Design the bracket that holds a cable conduit's end fitting on a robot's elbow. It lies on a machined face; the origin is the elbow axis, x runs along the forearm and y upward.

- Housing: two M8 threads at (139, −17) and (136, −39).
- Fitting: a split flange, 62 mm square with a 30 mm bore, centred at (158, 26). Four M5 screws on a 70 mm circle, at 45° to the axes, come through from behind.
- Stop block: it stands on the same face, and its outer side lies at radius 124.5 from −7.5° to +41.5°. Stay clear of it.

The harness is finished with its plugs on before it gets here, so it cannot be threaded through a closed hole. Allow 50 N of conduit pull in any direction. Spatter and dust. We build 400 a year.

Everything lies on one plane, so a flat plate does it: 4 mm S235, laser-cut, tumbled and powder-coated, with no bend.

The harness must go in sideways. The hole behind the fitting is therefore a slot 32 mm wide, 2 more than the fitting's bore, and open at the top edge. Two arms of 17 mm remain. Each has one 5.5 mm hole for the fitting near its top and one at its root.

The left edge runs straight at x = 125, which just clears the stop block at 124.5. The 9 mm holes let the plate shift by as much as this gap of 0.5 mm, so push it away from the block while the M8 screws are tightened. Below, the plate narrows toward the two M8 screws.

A 50 N pull square to the plate acts 43 mm above the upper screw. There the section is 57 mm wide less a 9 mm hole, so the stress is 50 × 43 / (48 × 4²/6) = 17 MPa. A slanted pull is worse: the conduit's mouth stands 43 mm in front of the plate, 45 mm from its middle, so the lever grows to √(43² + 45²) = 62 mm and the stress to 24 MPa. S235 yields at 235 MPa. Thickness is set by handling and by the screws more than by strength.

The part in CadQuery (millimetres):

```python
"""Conduit bracket."""

import cadquery as cq

CLEARANCE = {3: 3.4, 4: 4.5, 5: 5.5, 6: 6.6, 8: 9, 10: 11}


def outline(corners, thickness):
    """A plate with a polygon of corners (x, y, radius)."""
    plate = cq.Workplane("XY").polyline([c[:2] for c in corners]).close().extrude(thickness)
    for x, y, radius in corners:
        corner = cq.selectors.NearestToPointSelector((x, y, thickness / 2))
        plate = plate.edges("|Z").edges(corner).fillet(radius)
    return plate


FITTING_SCREWS = [(139, -17), (136, -39)]
FITTING_BORE = 30
FITTING_AT = cq.Plane(origin=(158, 26, 4))

bracket = outline([(125, -50, 5), (148, -50, 8), (191, -8, 10), (191, 59, 9), (125, 59, 9)], 4)
bracket = (
    bracket.copyWorkplane(cq.Workplane("XY", origin=(0, 0, 4)))
    .pushPoints(FITTING_SCREWS)
    .hole(CLEARANCE[8])
)
slot = (
    cq.Workplane(FITTING_AT)
    .center(0, 24)
    .slot2D(80, FITTING_BORE + 2, 90)
    .extrude(-4)
)
bracket = bracket.cut(slot)  # open, so that the harness is laid in
screws = (
    cq.Workplane(FITTING_AT)
    .polarArray(70 / 2, 45, 360, 4)
    .circle(CLEARANCE[5] / 2)
    .extrude(-4)
)
bracket = bracket.cut(screws)

result = bracket
```
